- Task: collect the torque of three planet gears and pass it to the output shaft of a small gearhead.
- Shaft: hardened, 4.00 mm seat with a flat 1.47 mm from the axis. It enters from the front and stops at a collar.
- Planet pins: three hardened dowels, 2 mm m6 × 5, on a 4.5 mm radius, 120° apart, one in line with the flat. They overhang to the rear, where 2.2 mm wide planets run.
- Room: 3.1 mm between collar and planets; the ring gear's tips leave 13.1 mm across.
- Torque: 0.57 N m at most in use, 2 N m for a moment if the output is blocked. That is 42 and 148 N a pin, acting 1.2 mm behind the carrier.
- Speed 28 rpm, greased.
- Quantity: 20,000 a year.

Everything on this disc is held by a press fit, so the steel must stretch without cracking. The shaft's seat is 0.05 mm larger than its hole, a strain of 1.3 percent. Wrought C45 bears that; a sintered disc might split. It is blanked, then the D is broached at 3.95 mm and the pin holes are reamed at 1.98 mm.

The pins are overhung, so I use nearly all the axial room: 3 mm of thickness, which leaves 0.1 mm to the planets and gives each dowel about 2.8 mm of grip.

At 12.6 mm across, the disc clears the ring's tips by 0.25 mm. Only 0.8 mm of steel stands outside each pin, but the load pushes along the pin circle, where there is far more. Between pin and shaft at least 1.5 mm remains behind the lead-in. A 45° lead-in at the front starts the shaft straight.

The part in OpenSCAD (millimetres):

```openscad
// Output carrier. The shaft enters at z = 0.

$fn = 96;

MODULE = 0.3;
SUN_Z = 15;
PLANET_Z = 15;
PLANETS = 3;
ORBIT_R = MODULE * (SUN_Z + PLANET_Z) / 2;
CARRIER_D = 12.6;
PRESS_BORE = 1.98;  // reamed, for the 2 mm pins
OUTPUT_CARRIER_T = 3;
LEAD_IN = 0.3;
SHAFT_D = 4;
SHAFT_FLAT = 1.47;
SHAFT_PRESS = 0.05;
eps = 0.01;

// With its flat on +X.
module d_bore(d) {
    difference() {
        circle(d = d);
        translate([SHAFT_FLAT, -d / 2]) square(d);
    }
}

// The seat is the 2D child.
module carrier_disc(thick) {
    difference() {
        cylinder(d = CARRIER_D, h = thick);
        translate([0, 0, -eps])
            linear_extrude(thick + 2 * eps) children();
        for (i = [0 : PLANETS - 1])
            rotate(i * 360 / PLANETS)
                translate([ORBIT_R, 0, -eps])
                    cylinder(d = PRESS_BORE, h = thick + 2 * eps);
    }
}

difference() {
    carrier_disc(OUTPUT_CARRIER_T) d_bore(SHAFT_D - SHAFT_PRESS);
    translate([0, 0, -eps])
        cylinder(r1 = SHAFT_D / 2 + LEAD_IN + eps, r2 = 0, h = SHAFT_D / 2 + LEAD_IN + eps);
}
```
